A capsule's copper flange is clamped to a circuit board by screws from below. Your part lies on the flange, covers half the circle and takes the screws' threads.

Put the origin on the capsule's axis, with z = 0 on the flange's top. The flange is flat from radius 63 to 72 mm. Eight M3 screws come up at radius 68 mm, from 11.25° to 168.75° in steps of 22.5°, and reach z = 3.7 mm. Each pulls with about 1.7 kN. A matching part fills the other half, so stay 1 mm clear of the 0° to 180° line. A cooler's plane lies at z = 5.3 mm.

At 90° the nose of a plastic frame, 8 mm wide, rests on top. A 2.9 mm tapping screw with a 5.5 mm head joins it from below at radius 68 mm, and nothing may press into the flange. Annual quantity: 5,000.

Soft copper needs an even squeeze, so the threads sit in a stiff bar and not in eight loose nuts. It is 304 stainless plate, 4 mm thick, which leaves 1.3 mm below the cooler's plane. An M3 screw gets 3.7 mm of thread, more than its own diameter.

The half ring spans radii 63.5 to 72 mm, on the flat part of the flange. It is laser-cut, then drilled and tapped. Half rings nest closely on the sheet, which whole rings do not.

At 90° there is a 3.2 mm hole with a 5.9 mm countersink in the underside. The 5.5 mm screw head sinks 0.2 mm below the surface, so the flange stays flat. The countersink leaves 1.05 mm of metal to the outer edge, the thinnest place. There are also two plain 2.5 mm holes, at 45° and 135°.

The part in build123d (millimetres):

```python
"""Nose half ring."""

from build123d import *

RING_R, RING_IN_R, RING_T, RING_GAP = 72, 63.5, 4, 2
SCREWS, SCREW_R, SPARE_HOLE_D = 16, 68, 2.5
M3 = 3
NOSE_CLEAR = 3.2
NOSE_SINK_D = 5.9
SCREW_START = 180 / SCREWS


def ring(inner_r, outer_r, height):
    with BuildPart() as part:
        with BuildSketch():
            Circle(outer_r)
            if inner_r:
                Circle(inner_r, mode=Mode.SUBTRACT)
        extrude(amount=height)
    return part.part


def make_half_ring():
    with BuildPart() as part:
        add(ring(RING_IN_R, RING_R, RING_T))
        with PolarLocations(SCREW_R, SCREWS, SCREW_START):
            Hole(M3 / 2)
        with PolarLocations(SCREW_R, 4, 45):
            Hole(SPARE_HOLE_D / 2)
        split(bisect_by=Plane.XZ.offset(-RING_GAP / 2), keep=Keep.BOTTOM)
    return part.part


def facing_down(z):
    return Plane((0, 0, z), x_dir=(-1, 0, 0), z_dir=(0, 0, -1))


with BuildPart() as part:
    add(make_half_ring())
    with Locations(facing_down(0)), Locations((0, SCREW_R)):
        CounterSinkHole(NOSE_CLEAR / 2, NOSE_SINK_D / 2, counter_sink_angle=90)

result = part.part
```
